Energy store of a small walking toy, wound by key and open between two plates. Datum: the arbor's axis.

- Arbor: drum 5.4 across and 7.17 long, with a 0.5 slot right across it, open at one end. A flange closes the other end.
- Seen from the open end, winding turns the arbor anticlockwise.
- Anchor: a fixed pin, 4 across, parallel to the arbor and 27.6 from it.
- A neighbouring shaft leaves a radius of 9.6 round the arbor.
- Torque: 50 N mm fully wound, after four turns of the key. The toy stalls at about 10 N mm, and the rest need not be used.
- Nothing stops the owner at the end of winding; a strong hand then puts 1 N m on the arbor. Neither end may let go.
- 500 full windings.
- 30,000 a year.

A flat spiral suits a short drum and many turns. I use hardened spring steel strip, 7 × 0.2 mm, which fills the drum's length with 0.17 to spare. At 50 N mm its stress is 6 × 50/(7 × 0.2²) = 1070 MPa. It is stress relieved after coiling and wound solid once to set it. Whether it lasts 500 windings must be tested.

It is fitted with one turn of preload, which gives the 10 N mm at stall. Run down, the coils reach a radius of 9.54 mm, just inside the limit. The inner ones lie closer, 0.32 mm apart against 0.45, to even out the stress when wound.

Inside, a 4 mm tang hooks back into the slot, so winding pulls it tighter. Outside, the strip makes a closed loop round the pin and is riveted to itself. With the coils solid at about 7 mm radius, 1 N m pulls 140 N. Beside the 1.7 mm rivet hole that is 140/(5.3 × 0.2) = 132 MPa.

CAD program (CadQuery, mm):

```python
"""Mainspring. Drawn run down, at its preload. The tang lies in the arbor's slot; the outer end is riveted to a loop round the anchor pin.
After four turns it gives 50 N mm at 1070 MPa, and 1140 MPa when solid. It has no stop work: once it lies solid, loop and arbor bear the hand's 1 N m."""

from math import asin, atan2, cos, degrees, hypot, radians, sin, sqrt, tan
import cadquery as cq

GUIDE_PINS = ((-13.8, 38.5), (7, 58.5))
PIN_BODY_D = 4
RUN_PLAY = 0.1
MODULE = 0.4
MESH_SET = 0.06  # the bearings are pierced this much closer, as the teeth push the shafts apart in their play
MAIN_TEETH = 45
CRANK_TEETH = 10
CRANK_Y = -2.7
CRANK_Z = 26.5
ARBOR_BEARING = 23.5
DRUM_SLOT_W = 0.5
SPRING_W, SPRING_T, SPRING_BORE = 7, 0.2, 6.1
SPRING_COILS = ((14, 0.32), (18, 0.45))  # (half turns, pitch): the inner coils lie closer, so that all are stressed alike when wound
SPRING_BEND_R = 0.85
SPRING_TANG = 4
LOOP_ANGLE, LOOP_LAP, LOOP_GAP = 35, 5, 0.02
SPRING_RIVET_D = 1.6


def polar(radius, angle, centre=(0, 0)):
    return centre[0] + radius * cos(radians(angle)), centre[1] + radius * sin(radians(angle))


CRANK_AT = (CRANK_Y, CRANK_Z)
ARBOR_AT = polar(MODULE * (MAIN_TEETH + CRANK_TEETH) / 2 - MESH_SET, ARBOR_BEARING, CRANK_AT)
ANCHOR_AT = GUIDE_PINS[1]


def walk(start, heading, t, moves):
    """The middle line of a strip t thick. A move is a length, or (degrees to the left, inner radius). Gives (point, heading) at the start, and after each half move."""
    point, stations = start, [(start, heading)]
    for move in moves:
        for _ in range(2):
            if isinstance(move, tuple):
                side, radius = (90 if move[0] > 0 else -90), move[1] + t / 2
                centre = polar(radius, heading + side, point)
                heading += move[0] / 2
                point = polar(radius, heading - side, centre)
            else:
                point = polar(move / 2, heading, point)
            stations.append((point, heading))
    return stations


def strip(start, heading, t, moves):
    """The section of a bent strip."""
    stations = walk(start, heading, t, moves)
    left, right = ([polar(t / 2, way + side, point) for point, way in stations] for side in (90, -90))
    section = cq.Workplane("XY").moveTo(*left[0])
    for i, move in enumerate(moves):
        if isinstance(move, tuple):
            section = section.threePointArc(left[2 * i + 1], left[2 * i + 2])
        else:
            section = section.lineTo(*left[2 * i + 2])
    section = section.lineTo(*right[-1])
    for i, move in reversed(list(enumerate(moves))):
        if isinstance(move, tuple):
            section = section.threePointArc(right[2 * i + 1], right[2 * i])
        else:
            section = section.lineTo(*right[2 * i])
    return section.close()


def coil_radii():
    """The inner radius of each half turn of the run-down mainspring."""
    radii = [SPRING_BORE / 2]
    for half_turns, pitch in SPRING_COILS:
        radii += [radii[-1] + (k + 1) * pitch / 2 for k in range(half_turns)]
    return radii


COIL_RADII = coil_radii()
SLOT_OFFSET = SPRING_BEND_R + SPRING_T - DRUM_SLOT_W / 2
HOOK_ANGLE = degrees(asin(SLOT_OFFSET / (COIL_RADII[0] - SPRING_BEND_R)))  # how far the tang hooks back into the drum
SPRING_START = (SLOT_OFFSET / tan(radians(HOOK_ANGLE)) - SPRING_TANG, (DRUM_SLOT_W - SPRING_T) / 2)
COIL_MOVES = [SPRING_TANG, (-90 - HOOK_ANGLE, SPRING_BEND_R), *((-180, radius) for radius in COIL_RADII)]
LOOP_R = (PIN_BODY_D + RUN_PLAY) / 2


def spring_tail():
    """How long the tail is that brings the loop to the anchor."""
    point, heading = walk(SPRING_START, 0, SPRING_T, COIL_MOVES)[-1]
    y, z = polar(LOOP_R + SPRING_T / 2, heading - 90, point)
    ahead, aside = polar(hypot(y, z), degrees(atan2(z, y)) - heading)
    up, back = ANCHOR_AT[1] - ARBOR_AT[1], ANCHOR_AT[0] - ARBOR_AT[0]
    reach = sqrt(up**2 + back**2 - aside**2)
    return reach - ahead


SPRING_TAIL = spring_tail()
LOOP_RUN = (2 * LOOP_R - LOOP_GAP - (LOOP_R + SPRING_T + SPRING_BEND_R) * (1 - cos(radians(LOOP_ANGLE)))) / sin(radians(LOOP_ANGLE))
SPRING_MOVES = [*COIL_MOVES, SPRING_TAIL, *[(-90 - LOOP_ANGLE / 2, LOOP_R)] * 2, LOOP_RUN, (LOOP_ANGLE, SPRING_BEND_R), LOOP_LAP]
SPRING_STATIONS = walk(SPRING_START, 0, SPRING_T, SPRING_MOVES)
LAP_MIDDLE, LAP_HEADING = SPRING_STATIONS[-2]
LAP = cq.Plane(
    origin=(*polar(LOOP_GAP / 2 - SPRING_T / 2, LAP_HEADING - 90, LAP_MIDDLE), SPRING_W / 2),
    xDir=(0, 0, 1),
    normal=(*polar(1, LAP_HEADING + 90), 0),
)  # where the rivet sits

rivet_hole = cq.Workplane(LAP).circle((SPRING_RIVET_D + RUN_PLAY) / 2).extrude(3 * SPRING_T, both=True)
spring = strip(SPRING_START, 0, SPRING_T, SPRING_MOVES).extrude(SPRING_W).cut(rivet_hole)

result = spring
```
